A wire feeder of about 7 kg rides on a welding robot's elbow, on a board held 15 mm above a steel plate so that the screw heads on the plate have room beneath it. Four of these parts set that distance. Each stands on the plate under this board, 12 mm of acetal that insulates the feeder. One M6 screw comes down through feeder, board and part into a thread in the plate, and is tightened to about 6 kN. The hole in the board is 9 mm wide. The elbow starts and stops hard all day. At four to a robot, 1,600 are needed a year.

Each post is a plain spacer in compression, and the soft acetal above it sets its width. At 22 mm across, 21 mm inside its chamfer, it bears on 283 mm² round the board's 9 mm hole, so 6 kN presses the plastic with 21 MPa. A 14 mm post with the same chamfer would bear on only 69 mm² and reach 87 MPa, more than acetal's yield; the screws would then work loose.

The wide foot also steadies the feeder when the elbow jerks. I turn the posts from 6061-T6 bar, which is light and needs no coating here. The length is 15 mm, faced square at both ends so that the four carry alike. A 6.6 mm hole passes the M6 screw, and small chamfers keep the edges from cutting into the board. With no thread and no top or bottom, a post can't be fitted wrongly.

CAD program (CadQuery, mm):

```python
"""Feeder post."""

import cadquery as cq

CLEARANCE = {3: 3.4, 4: 4.5, 5: 5.5, 6: 6.6, 8: 9, 10: 11}
LEAD = 0.5  # chamfer on the post's edges

FEEDER_POST = (22, 15)

diameter, height = FEEDER_POST

result = (
    cq.Workplane("XY")
    .circle(diameter / 2)
    .circle(CLEARANCE[6] / 2)
    .extrude(height)
    .faces("|Z")
    .edges()
    .chamfer(LEAD)
)
```
